Hire customers will change tools on this robot again and again, so its last piece must offer the standard face ISO 9409-1-31.5-4-M5: a 40 mm h8 spigot, a 20 mm H7 recess, four M5 threads on a 31.5 mm circle and a 5 mm H7 pin hole.

Behind it is the last reducer's output, 36 mm across, with its face 8 mm behind the tool face. The output stands 3 mm proud of the fixed housing, which must not be touched. It has six M3 threads on a 28 mm circle, at 75, 105, 165, 195, 255 and 285° from the pin hole, and a hole for a 3 mm dowel on a 25 mm circle at 22.5°. Peak torque is 18 N m about the axis. Tools weigh up to 4 kg, centred up to 100 mm ahead of the face. 600 a year.

Four M5 threads that are used with every tool change wear out quickly in aluminium, so the flange is 42CrMo4. It is nearly all round and is turned; the holes follow.

It is 10 mm thick. The rear 2 mm forms a rim round the 36 mm output and centres the flange on it, with 1 mm left to the fixed housing. The other 8 mm give the M5 threads 1.6 diameters.

The six M3 go in from the tool's side. Their heads are sunk 3.4 mm, so the tool sits flat, and 4.6 mm of steel stays under them. They lie between the M5 threads, and their counterbores come within 1 mm of the 20 mm recess. At 3 kN each they hold 6 × 3,000 × 0.15 × 0.014 = 38 N m by friction, twice the peak. The dowel fixes the pin hole's angle.

CAD program (build123d, mm):

```python
"""Tool flange."""

import math
from collections import namedtuple
from functools import cache
from build123d import *

PITCH = {2: 0.4, 2.5: 0.45, 3: 0.5, 4: 0.7, 5: 0.8, 6: 1, 8: 1.25}
CLEAR = {2.5: 2.9, 3: 3.4, 4: 4.5, 5: 5.5, 6: 6.6, 8: 9}
HEAD = {2.5: 4.5, 3: 5.5, 4: 7, 5: 8.5, 6: 10, 8: 13}  # ISO 4762
Reducer = namedtuple("Reducer", "size ratio length d flange_from flange_to pcd count screw nose flex out out_t out_pcd out_count out_screw bore pilot stub grams")
R1 = Reducer(25, 50, 47, 115, 14, 24, 105, 8, 5, 92, 63.5, 76, 14, 56, 8, 6, 29, 39, (38, 20), (1420, 420, 330))
R2 = Reducer(25, 120, 42, 107, 0, 8, 98, 8, 5, 86, 63.5, 66, 8, 48, 12, 6, 10, 40, None, (1000, 300, 200))
R3 = Reducer(25, 80, 31, 90, 0, 7, 81, 8, 4, 72, 63.5, 54, 11, 34, 8, 6, 0, 10, (9, 12), (560, 220, 190))
R4 = Reducer(17, 50, 37, 70, 0, 6, 63, 8, 3, 54, 43.2, 44, 10, 32, 6, 4, 24, 36, None, (310, 120, 60))
R5 = Reducer(14, 80, 20, 55, 0, 4, 49, 8, 3, 42, 35.6, 34, 7, 24, 6, 3, 0, 7, (6, 8), (115, 60, 45))
R6 = Reducer(14, 50, 32, 55, 0, 4.5, 49, 6, 3, 42, 35.6, 36, 8, 28, 6, 3, 6, 22, None, (160, 75, 40))
R6_ANGLES = (75, 105, 165, 195, 255, 285)
OUT_PINS = {R1: (5, 10, 56, [22.5]), R2: (5, 10, 28, [0, 180]), R3: (5, 10, 44, [22.5, 202.5]), R4: (4, 10, 32, [30]), R5: (3, 8, 14, [30, 210]), R6: (3, 8, 25, [22.5])}
PILOT_DEPTH = 2
FLANGE_D, FLANGE_T, FLANGE_RECESS, FLANGE_DEPTH, FLANGE_PCD, FLANGE_PIN, FLANGE_SINK = 40, 10, 20, 6, 31.5, 5, 3.4
Cut = namedtuple("Cut", "kind at d depth through lead")
CUTS = []  # the drilled, sunk, tapped and reamed holes, as they are drawn; the bores on the axis are turned, and aren't listed


def way(degrees):
    return Vector(math.cos(math.radians(degrees)), math.sin(math.radians(degrees)))


def polar(pcd, angles):
    return [tuple(way(angle) * pcd / 2)[:2] for angle in angles]


def ring(pcd, count, phase=0):
    return polar(pcd, [phase + 360 * k / count for k in range(count)])


def on_z(z, spots=((0, 0),), up=1):
    """Places on a face that looks along +Z or -Z; each has its own Z pointing out of the metal."""
    return [Location(Plane((x, y, z), (1, 0, 0), (0, 0, up))) for x, y in spots]


def polygon(points):
    return Face(Wire.make_polygon([(*p, 0) for p in points]))


def upright(face, y=0):
    """A flat figure in (x, z), stood up at y."""
    return Plane.XZ.offset(-y) * face


def spun(points):
    return Solid.revolve(upright(polygon(points)), 360, Axis.Z)


def stepped(start, outer, inner=(), lead=0.4):
    """The half section of a turned piece, as (r, z): outer and inner are (diameter, up to z) from start; corners that stand out are chamfered."""
    def walk(steps):
        ends = [start] + [z for _, z in steps]
        return [(d / 2, z) for (d, _), pair in zip(steps, zip(ends, ends[1:])) for z in pair]
    points, section = walk(outer) + walk(inner or [(0, outer[-1][1])])[::-1], []
    for a, p, b in zip(points[-1:] + points, points, points[1:] + points[:1]):
        back, on = Vector(*a) - Vector(*p), Vector(*b) - Vector(*p)
        size = round(min(lead, 0.3 * back.length, 0.3 * on.length), 2)
        if p[0] and on.cross(back).Z > 0 and size >= 0.15:
            section += [tuple(Vector(*p) + v.normalized() * size)[:2] for v in (back, on)]
        else:
            section.append(p)
    return section


def turn(section):
    """Revolves a half section into the piece that is being built."""
    revolve(upright(polygon(section)), Axis.Z)


def hole(kind, places, d, depth, section, through=False, lead=0):
    CUTS.extend(Cut(kind, at, d, depth, through, lead) for at in places)
    tool = spun(section)
    add([at * tool for at in places], mode=Mode.SUBTRACT)


def core_d(size):
    return {2.5: 2.05, 8: 6.8}.get(size, round(size - PITCH[size], 1))


def drill(places, d, depth, above=0):
    """Holes through a wall of that depth, with the drill's run-out."""
    depth += 0.3
    hole("drill", places, d, depth, [(0, above), (0, -depth - 0.3 * d), (d / 2, -depth), (d / 2, above)], True)


def sink(places, d, depth, above=0):
    """Flat-bottomed counterbores."""
    hole("sink", places, d, depth, [(0, above), (0, -depth), (d / 2, -depth), (d / 2, above)])


def tap(places, size, depth, through=False, above=0):
    """Metric threads, drilled two pitches deeper; in a through hole the tap runs two pitches past the wall."""
    depth += 2.2 * PITCH[size] * through
    core, end = core_d(size) / 2, depth + 2 * PITCH[size]
    hole("tap", places, size, depth, [(0, above), (0, -end - 0.6 * core), (core, -end), (core, -depth), (size / 2, -depth), (size / 2, above)], through)


def ream(places, d, depth, through=False, to_floor=False):
    """H7 holes for dowels and bushes."""
    core = d / 2 - 0.1
    rest = [(0, -depth - 0.6 * core)] if to_floor else [(0, -depth - 1 - 0.6 * core), (core, -depth - 1)]
    tip = [(0, -depth)] if through else [*rest, (core, -depth)]
    hole("ream", places, d, depth, [(0, 0), *tip, (d / 2, -depth), (d / 2, 0)], through)


def output_spots(r):
    return polar(r.out_pcd, R6_ANGLES) if r is R6 else ring(r.out_pcd, r.out_count)


def flange_section():
    return stepped(-FLANGE_T, [(FLANGE_D - 0.02, 0)], [(R6.out, PILOT_DEPTH - FLANGE_T), (7, -FLANGE_DEPTH), (FLANGE_RECESS, 0)], 0.3)


@cache
def make_tool_flange():
    net, (pin, length, *pins) = FLANGE_T - PILOT_DEPTH, OUT_PINS[R6]
    with BuildPart() as flange:
        turn(flange_section())
        tap(on_z(0, ring(FLANGE_PCD, 4, 45)), 5, net, through=True)
        ream(on_z(0, [(FLANGE_PCD / 2, 0)]), FLANGE_PIN, 5)
        drill(on_z(0, output_spots(R6)), CLEAR[R6.out_screw], net)
        sink(on_z(0, output_spots(R6)), HEAD[R6.out_screw] + 0.5, FLANGE_SINK)
        ream(on_z(-net, polar(*pins), -1), pin, length / 2)
    return flange.part


result = make_tool_flange()
```
